A toy robot's left forearm and empty fist are one hollow body, split lengthwise. This is the half that faces the torso.

Datum: the seam plane, the forearm's axis, and the outer face of the upper arm's end wall.

- The end wall is 1.6 mm thick. Its opening reaches 7.1 mm from the seam on this side, and is 18.9 mm high at the seam and 19.7 at that depth. The forearm must not pull out of it; the other half keeps it from turning.
- The other half has two screw bosses, 4.6 mm across with spigots 4.4 × 1 mm. They stand 13.8 mm out and 6 below the axis, with the tip 3 mm short of the seam, and 36.3 out and 6.5 below, with the tip at the seam. Screws are 2.3 × 8, driven from this side.
- The torso is 18 mm from the seam.
- A child may push the knuckles, 60 mm out, with 15 N.
- 100,000 a year.

ABS, injection-moulded in its final dark colour, gives a tough hollow shell with a sculpted skin. The wall is 1.6 mm, and the mould opens square to the seam. Its core rises into the thumb, each finger and the cuff's two bands, at elbow and wrist, which leaves some 1.5 to 2.3 mm under their skin. Over a plain core the thumb would be 4 mm thick, the fingers up to 4.6 and the bands some 3, so they would show sink marks and cool far more slowly than the rest.

At the elbow a neck, 18 mm high and 7 deep, passes the opening with 0.5 to 1 mm to spare above and below. Behind the wall it carries a flange 22 mm high and 9 deep, so a pull loads the flange and not a glued joint. With its other half, the neck is a box of 18 × 14 mm. A push of 15 N at 61 mm, up or down, bends it with 15 × 61 / 432 = 2 MPa. Sideways the two halves can slide on each other at the seam and bend singly, with 15 × 61 / 74 = 12 MPa; ABS yields at some 40.

Two posts take the screw heads in wells, with 1.6 mm of plastic under each head. One post reaches 3 mm past the seam to meet the shorter boss.

The cuff is 15.6 mm deep and the thumb stands out to 15.9, which leaves 2 mm to the torso. Four fingers are modelled on the fist, and the hand stays closed because it holds nothing.

CAD program (build123d, mm):

```python
"""Left gauntlet inner. The origin lies on the seam, at the shoulder's axis. X runs toward the fist, with the outer face of the end wall at X = 44.2; Y runs up, with the forearm's axis at Y = -23.5; Z runs from the seam toward the torso."""

import math
from bisect import bisect
from functools import cache
from itertools import accumulate
from build123d import *

def rect(x0, x1, y0, y1, r=0):
    return [(x0, y0, r), (x1, y0, r), (x1, y1, r), (x0, y1, r)]


def polar(r, degrees, about=(0, 0)):
    return about[0] + r * math.cos(math.radians(degrees)), about[1] + r * math.sin(math.radians(degrees))


WALL, DRAFT = 1.6, 1.0
CORNER, SHUT_OFF = WALL / 2, 3.2  # the radius of hidden inside corners; the lean of an opening's edges, where cavity and core shut on each other
SCREW_CLEAR = 2.6
PILOT = 1.8
BOSS, WELL, WELL_POST, WEB, SPIGOT = 4.6, 5.2, 7.4, 1.6, 1.0
SEAT = SPIGOT + WEB  # from a seam to the head of its screw
BOSS_CORE = 1.7
FOREARM_V, ELBOW = -23.5, 44.2
WRIST_NECK = (9, 7)  # half its height and width
CUFF = [(44.2, 19.1, -1.4), (45.6, 20.2, 0), (52, 20, 0), (53, 18.3, -2), (70, 16, -4), (70.6, 17.2, -3), (73, 17.2, -3), (73.6, 15.5, -4.6), (79, 13, -7)]  # along, half height, depth below the cuff's
CUFF_ROOM = [(45, 20, 0), (49.8, 20, 0), (52.6, 18.3, -2), (70, 16, -4), (71.7, 16.6, -3.6), (73.9, 15, -5), (79, 13, -7)]  # the same for the room inside, before its wall is taken off; it rises under both bands
CUFF_DEPTH, FIST_DEPTH = {True: 21, False: 15.6}, {True: 16.5, False: 13.5}
PALM_TOP = -8
PALM = [(73, -35, 5), (82, -41, 8), (94, -39.5, 3), (97, PALM_TOP, 3), (78, PALM_TOP, 5), (73, -14, 4)]
FIST = {True: [(85, -9), (86, 17, 2), (94, 17, 7), (102.5, 7, 7), (103.5, -9)], False: [(85, -9), (86, 15, 2), (97, 15, 6), (102.5, 7, 5), (103.5, -9)]}  # a finger from above, (along, depth)
FINGERS = [(-12.6, 0.2), (-20.9, 0.8), (-29.2, 0), (-37.5, -1)]  # height, how far it stands forward
FINGER, THUMB = 8.6, ((81.5, -14.3), (88, -19.5), 10.5)
HAND_PLATE = [(76.5, -32, 2), (85, -36, 2), (85, -13.5, 2), (76.5, -16, 2)]
GAUNTLET_STUDS = [(58.5, FOREARM_V + 6), (58.5, FOREARM_V - 6)]
GAUNTLET_SCREWS = [(58, FOREARM_V - 6, 3), (80.5, -30)]
GRIP = (81, 92, 4.6)


def outline(points, inset=0.0, z=0.0, least=0.0):
    """A closed wire through corners (x, y) or (x, y, radius), moved in by inset. least: no corner is sharper than this radius."""
    if sum(a[0] * b[1] - b[0] * a[1] for a, b in zip(points, [*points[1:], points[0]])) < 0:
        points = points[::-1]
    spots = [Vector(p[0], p[1], z) for p in points]
    ways = [(b - a).normalized() for a, b in zip(spots, [*spots[1:], spots[0]])]
    corners = []
    for k, point in enumerate(points):
        a, b = ways[k - 1], ways[k]
        turn = math.atan2(a.cross(b).Z, a.dot(b))
        inward = Vector(-a.Y - b.Y, a.X + b.X).normalized()
        spot = spots[k] + inward * (inset / math.cos(turn / 2))
        radius = max(point[2] - math.copysign(1, turn) * inset, 0.3, least) if len(point) > 2 and point[2] else least
        reach, rise = radius * abs(math.tan(turn / 2)), math.copysign(radius / math.cos(turn / 2) - radius, turn)
        corners.append((spot - a * reach, spot + inward * rise, spot + b * reach))
    edges = []
    for (start, middle, end), following in zip(corners, [*corners[1:], corners[0]]):
        if (end - start).length > 1e-6:
            edges.append(Edge.make_three_point_arc(start, middle, end))
        edges.append(Edge.make_line(end, following[0]))
    return Wire(edges)


def both(points):
    """The whole outline from its half at x > 0."""
    return [*points, *((-p[0], *p[1:]) for p in points[::-1] if p[0])]


def bar(a, b, width):
    """The outline of a strip from a to b with round ends."""
    angle = math.degrees(math.atan2(b[1] - a[1], b[0] - a[0]))
    return [(*polar(width / math.sqrt(2), angle + turn, end), 0.48 * width) for end, turn in ((a, 135), (a, 225), (b, -45), (b, 45))]


def loft(wires, ruled=True):
    return Solid.make_loft(list(wires), ruled)


def pad(points, z1, z0=0.0, w=0.0, bevel=0.0, draft=DRAFT):
    """A drafted prism that has this outline at z0 and narrows toward z1, with a bevel round its top. The room under a wide bevel has round corners."""
    way, slope = math.copysign(1, z1 - z0), math.tan(math.radians(draft))
    levels = [(-1 if w > 0 else 0, 0), *([(abs(z1 - z0) - bevel - 0.6 * w, 0)] if bevel else []), (abs(z1 - z0) - w, max(bevel - 0.4 * w, 0.01) if bevel else 0)]
    room = w == WALL and bevel >= 1.5
    solid = loft(outline(points, w + h * slope + edge, z0 + way * h, room * (CORNER + 0.2)) for h, edge in levels)
    return solid.fillet(CORNER, [edge for edge in solid.edges() if abs((edge @ 0 - edge @ 1).Z) < 1e-4 and (edge @ 0).Z > z0]) if room else solid


def turned(profile, at=(0, 0), w=None):
    """A solid of revolution about Z from corners (r, z) or (r, z, radius). With w, the profile runs from the rim at its base to the axis."""
    face = Face(outline(profile)) if w is None else (Face(outline(both(profile), w)) & Face(outline(rect(0, 200, -1 if w > 0 else 0, 200)))).faces()[0]
    return Solid.revolve(face.rotate(Axis.X, 90), 360, Axis.Z).translate((*at, 0))


def post(at, d, z0, z1, draft=0.6, lead=0.0):
    """A round boss, peg or hole: d across at z1, wider toward z0 by its draft, with a lead-in at z1."""
    way, root = math.copysign(1, z1 - z0), d / 2 + abs(z1 - z0) * math.tan(math.radians(draft))
    tip = [(d / 2, z1 - way * abs(lead)), (d / 2 - lead, z1)] if lead else [(d / 2, z1)]
    return turned([(0, z0), (root, z0), *tip, (0, z1)], at)


def dome(at, d, z0, z1):
    """A cap of a sphere, d across at z0, with its top at z1."""
    r, h = d / 2, z1 - z0
    ball = (r * r + h * h) / (2 * h)
    half = math.atan2(r, ball - h) / 2
    arc = Edge.make_three_point_arc((r, 0, z0), (ball * math.sin(half), 0, z1 - ball * (1 - math.cos(half))), (0, 0, z1))
    return Solid.revolve(Face(Wire([arc, Edge.make_line((0, 0, z1), (0, 0, z0)), Edge.make_line((0, 0, z0), (r, 0, z0))])), 360, Axis.Z).translate((*at, 0))


def upright(levels, w=0.0, ruled=True):
    """A solid along Y through plan outlines (x, z): levels of (y, outline, inset). A pad cuts it to its side view."""
    return loft((Plane.XZ * outline(points, inset + w, -(y - w * (k >= len(levels) - 2) * ruled)) for k, (y, points, inset) in enumerate(levels)), ruled)


def arch(x, y0, y1, height, n0=2.0, n1=None, base=0.0):
    """A half section across X at x, from y0 to y1 and so high; n0, n1: how full it is at each side, 2 an ellipse, 4 nearly square. Its sides lean in by the draft."""
    y, half, high = (y0 + y1) / 2, (y1 - y0) / 2, height - base
    lean, fine = math.tan(math.radians(2 * DRAFT)) * high, []
    for k in range(401):
        t, n = k * math.pi / 400, (n1 or n0) if k < 200 else n0
        rise = abs(math.sin(t)) ** (2 / n) if 0 < k < 400 else 0
        fine.append(Vector(x, y + (half - lean * rise) * math.copysign(abs(math.cos(t)) ** (2 / n), math.cos(t)), base + high * rise))
    run = [0, *accumulate((b - a).length for a, b in zip(fine, fine[1:]))]
    spots = [(bisect(run, s := run[-1] * k / 14) - 1, s) for k in range(1, 14)]
    points = [fine[0], *(fine[i] + (fine[i + 1] - fine[i]) * ((s - run[i]) / (run[i + 1] - run[i])) for i, s in spots), fine[-1]]
    ways = [Vector(0, -lean, way * high).normalized() * (run[-1] / 14) for way in (1, -1)]
    return Wire([Edge.make_spline(points, ways, parameters=list(range(15)), scale=False), Edge.make_line(fine[-1], fine[0])])


def even(rows, count):
    """Rows at even steps, on curves that pass through the given ones and never overshoot them."""
    steps = [math.hypot(b[0] - a[0], max(abs(v - u) for u, v in zip(a[1:4], b[1:4]))) for a, b in zip(rows, rows[1:])]
    rates = [[(v - u) / h for u, v in zip(a, b)] for a, b, h in zip(rows, rows[1:], steps)]
    slopes = [rates[0], *([2 * p * q / (p + q) if p * q > 0 else 0 for p, q in zip(a, b)] for a, b in zip(rates, rates[1:])), rates[-1]]
    out = []
    for i in range(count):
        s, k = i * sum(steps) / (count - 1), 0
        while k < len(steps) - 1 and s > steps[k]:
            s, k = s - steps[k], k + 1
        t, h = s / steps[k], steps[k]
        out.append([(1 + 2 * t) * (1 - t) ** 2 * a + t * (1 - t) ** 2 * h * p + t * t * (3 - 2 * t) * b + t * t * (t - 1) * h * q for a, b, p, q in zip(rows[k], rows[k + 1], slopes[k], slopes[k + 1])])
    return out


def hull(rows, w=0.0, smooth=0, ends=None):
    """Half a sculpted body along X through rows (x, y0, y1, height, n): creased at each row, or flowing through so many sections.
    ends: 1 where the room inside stops a wall short of that end, -1 where it runs out through it."""
    rows = even(rows, smooth) if smooth else [list(r) for r in rows]
    if w:
        near = [(rows[max(k - 1, 0)], rows[min(k + 1, len(rows) - 1)]) for k in range(len(rows))]
        grow = lambda a, b, i: w * min(math.hypot(1, (b[i] - a[i]) / (b[0] - a[0])), 2.2) if smooth else w
        rows = [[r[0], r[1] + grow(a, b, 1), r[2] - grow(a, b, 2), r[3] - grow(a, b, 3), *r[4:]] for r, (a, b) in zip(rows, near)]
        if ends:
            rows[0][0], rows[-1][0] = rows[0][0] + ends[0] * w, rows[-1][0] - ends[1] * w
    return loft((arch(*r, base=-1 if w > 0 else 0) for r in rows), not smooth)


def union(*solids):
    return solids[0].fuse(*solids[1:]) if len(solids) > 1 else solids[0]


def sharp_edges(solid, where, inside=False, turn=53):
    """Its outside edges, or its inside corners, that turn by more than this angle and whose middles pass this test."""
    solid, sides = solid.solid(), {}
    for face in solid.faces():
        for edge in face.edges():
            if where(edge @ 0.5):
                sides.setdefault(edge, []).append(face.normal_at(edge @ 0.5))
    return [edge for edge, (a, *b) in sides.items() if b and a.get_angle(b[0]) > turn and solid.is_inside(edge @ 0.5 + (a - b[0]) * 0.05) == inside]


def eased(solid, r, where):
    """The solid with these outside edges rounded. Cut out as a room, it leaves round inside corners."""
    return solid.solid().fillet(r, sharp_edges(solid, where))


def softened(solid, w):
    """As the room of a shell, the solid has all its creases rounded."""
    return solid.solid().fillet(CORNER, sharp_edges(solid, lambda at: at.Z > 0, turn=37)) if w == WALL else solid


def trough(points, z1, z0=0.0, w=0.0):
    """The way through a neck. The corners of its floor are round, and its sides lean, as the core runs out through it and shuts on the cavity."""
    return eased(pad(points, z1, z0, w, draft=SHUT_OFF), CORNER, lambda at: at.Z > z1 - w - 0.1)


def strip(points, width):
    """The outline of a band along a line through corners (x, y, radius)."""
    spots = [Vector(*p[:2]) for p in points]
    ways = [(b - a).normalized() for a, b in zip(spots, spots[1:])]
    sides = {1: [], -1: []}
    for point, spot, a, b in zip(points, spots, [ways[0], *ways], [*ways, ways[-1]]):
        turn = math.atan2(a.cross(b).Z, a.dot(b))
        for side, corners in sides.items():
            place = spot + Vector(-a.Y - b.Y, a.X + b.X).normalized() * (side * width / 2 / math.cos(turn / 2))
            corners.append((place.X, place.Y, point[2] - side * math.copysign(width / 2, turn) if len(point) > 2 and point[2] else 0))
    return [*sides[1], *sides[-1][::-1]]


def meeting(spots):
    return [((x, y), sum(past)) for x, y, *past in spots]


def well_posts(spots, top=80, draft=0.6):
    return [post((0, 0), WELL_POST, top, -past or -2, draft).rotate(Axis.Z, 90 * (past > 0)).translate((*at, 0)) for at, past in meeting(spots)]


def post_ends(spots, draft=0.6):
    """What the posts of the wells have beyond the seam."""
    return well_posts([(*at, past) for at, past in meeting(spots) if past], 1, draft)


def wells(spots, top=80, seam=0.0):
    """What is cored out of the half that takes the heads."""
    slope = math.tan(math.radians(0.6))
    profile = lambda z: [(0, z - 2), (BOSS / 2 + 0.1, z - 2), (BOSS / 2 + 0.1, z + SPIGOT), (SCREW_CLEAR / 2, z + SPIGOT), (SCREW_CLEAR / 2, z + SEAT), (WELL / 2, z + SEAT), (WELL / 2 + (top - z - SEAT) * slope, top), (0, top)]
    return [turned(profile(seam - past), at) for at, past in meeting(spots)]


def core_pin(at, d, z0, z1):
    """A drafted core that is d across at z0."""
    return post(at, d - 2 * abs(z1 - z0) * math.tan(math.radians(0.55)), z0, z1, 0.55)


def bosses(spots, tip=0.0, top=70):
    """Tubes, cored from the tip to the wall."""
    way = math.copysign(1, top - tip)
    return [post(at, BOSS, top, tip + past, 0.55) - core_pin(at, BOSS_CORE, tip + past - way, top + way) for at, past in meeting(spots)]


def spigots(spots, seam=0.0):
    return [post(at, BOSS - 0.2, seam + past + 0.5, seam + past - SPIGOT, lead=0.3) for at, past in meeting(spots)]


def pilots(spots, mouth=-SPIGOT, depth=7.4, way=1):
    """Cored holes for the thread-forming screws, each with a lead-in."""
    r = PILOT / 2
    profile = lambda z: [(0, z - way), (r + 0.25, z - way), (r + 0.25, z), (r, z + way * 0.35), (r - depth * 0.01, z + way * depth), (0, z + way * depth)]
    return [turned(profile(mouth + past), at) for at, past in meeting(spots)]


@cache
def gauntlet_form(w, outer):
    depth, fist = CUFF_DEPTH[outer], FIST_DEPTH[outer]
    cuff = CUFF_ROOM if w else CUFF
    rows = [(along, FOREARM_V - half, FOREARM_V + half, depth + less * (1 if outer else 0.6), 2.2) for along, half, less in cuff]
    half, wide = WRIST_NECK
    neck = (trough if w else pad)(rect(ELBOW - 4.2 - 2 * w, ELBOW + 5, FOREARM_V - half, FOREARM_V + half), wide, w=w)
    palm = pad(PALM, fist, w=w, bevel=4.5)
    core = [(70, -9), (70, FIST[outer][2][1]), *FIST[outer][2:]]
    knuckles = upright([(-45, core, 2.2), (0, core, 2.2)], w) & pad(rect(86, 110, FINGERS[-1][0] - 1.8, FINGERS[0][0] + 2), 30, w=w)
    return union(softened(hull(rows, w, ends=(0.6, -1)) & pad(rect(ELBOW + 0.25, 90, -60, 10), 30, w=w), w), neck, palm, softened(knuckles, w))


def gauntlet_mouths(armed):
    half, wide = WRIST_NECK
    neck = trough(rect(ELBOW - 5.2, ELBOW + 3, FOREARM_V - half + WALL + 0.2, FOREARM_V + half - WALL - 0.2), wide - WALL - 0.1, -1)
    return [neck, pad(rect(GRIP[0] - 0.35, GRIP[1] + 0.35, PALM_TOP - 4.7, 2), GRIP[2] + 0.1, -1, draft=SHUT_OFF)] if armed else [neck]


@cache
def gauntlet_half(outer, armed):
    fist, (half, wide) = FIST_DEPTH[outer], WRIST_NECK
    edges = [(-FINGER / 2, 2.6), (1.1 - FINGER / 2, 0.9), (2.8 - FINGER / 2, 0), (FINGER / 2 - 2.8, 0), (FINGER / 2 - 1.1, 0.9), (FINGER / 2, 2.6)]
    finger = lambda v, ahead, w=0.0: upright([(v + up * (1 - 2 * w / FINGER), [(a + ahead, *rest) for a, *rest in FIST[outer]], inset + w) for up, inset in edges]) & pad(rect(70, 120, v + 0.05 - FINGER / 2, v - 0.05 + FINGER / 2), 30, w=w, draft=0.6)
    with BuildPart() as gauntlet:
        add(gauntlet_form(0, outer))
        add(pad(rect(ELBOW - 4.4, ELBOW - WALL - 0.45, FOREARM_V - half - 2, FOREARM_V + half + 2), wide + 2))  # the flange behind the upper arm's end wall
        add([finger(*place) for place in FINGERS])
        if outer:
            add(pad(HAND_PLATE, fist + 1.1, fist - 3, bevel=1))
            add([dome((82, FOREARM_V + v), 4, fist + 0.8, fist + 2.1) for v in (-7.2, -2.4, 2.4, 7.2)])
            add([post(at, 7, CUFF_DEPTH[True] - 7.5, CUFF_DEPTH[True] - 1.4, 2, lead=0.6) for at in GAUNTLET_STUDS])
            add([pad(strip([at, (65, at[1], 4), (71, (at[1] + FOREARM_V) / 2)], 2.4), CUFF_DEPTH[True] - 3, CUFF_DEPTH[True] - 8, bevel=0.6) for at in GAUNTLET_STUDS])
            add(gauntlet_form(WALL, outer).cut(*bosses(GAUNTLET_SCREWS)), mode=Mode.SUBTRACT)
            add(spigots(GAUNTLET_SCREWS))
            add([*pilots(GAUNTLET_SCREWS), *(post(at, 3.6, 30, CUFF_DEPTH[True] - 2.6) for at in GAUNTLET_STUDS)], mode=Mode.SUBTRACT)
        else:
            add([pad(bar(*THUMB), fist + 2.4, bevel=3), *post_ends(GAUNTLET_SCREWS)])
            add(gauntlet_form(WALL, outer).cut(*well_posts(GAUNTLET_SCREWS)), mode=Mode.SUBTRACT)
            thumb_room = pad(bar(*THUMB[:2], THUMB[2] - 2 * WALL), fist + 2.4 - WALL, -1, bevel=2.1)
            add([thumb_room, *(finger(*place, WALL) for place in FINGERS)], mode=Mode.SUBTRACT)  # the core rises into thumb and fingers, or they would sink
            add(wells(GAUNTLET_SCREWS), mode=Mode.SUBTRACT)
        add(gauntlet_mouths(armed), mode=Mode.SUBTRACT)
    return gauntlet.part


result = gauntlet_half(False, False)
```
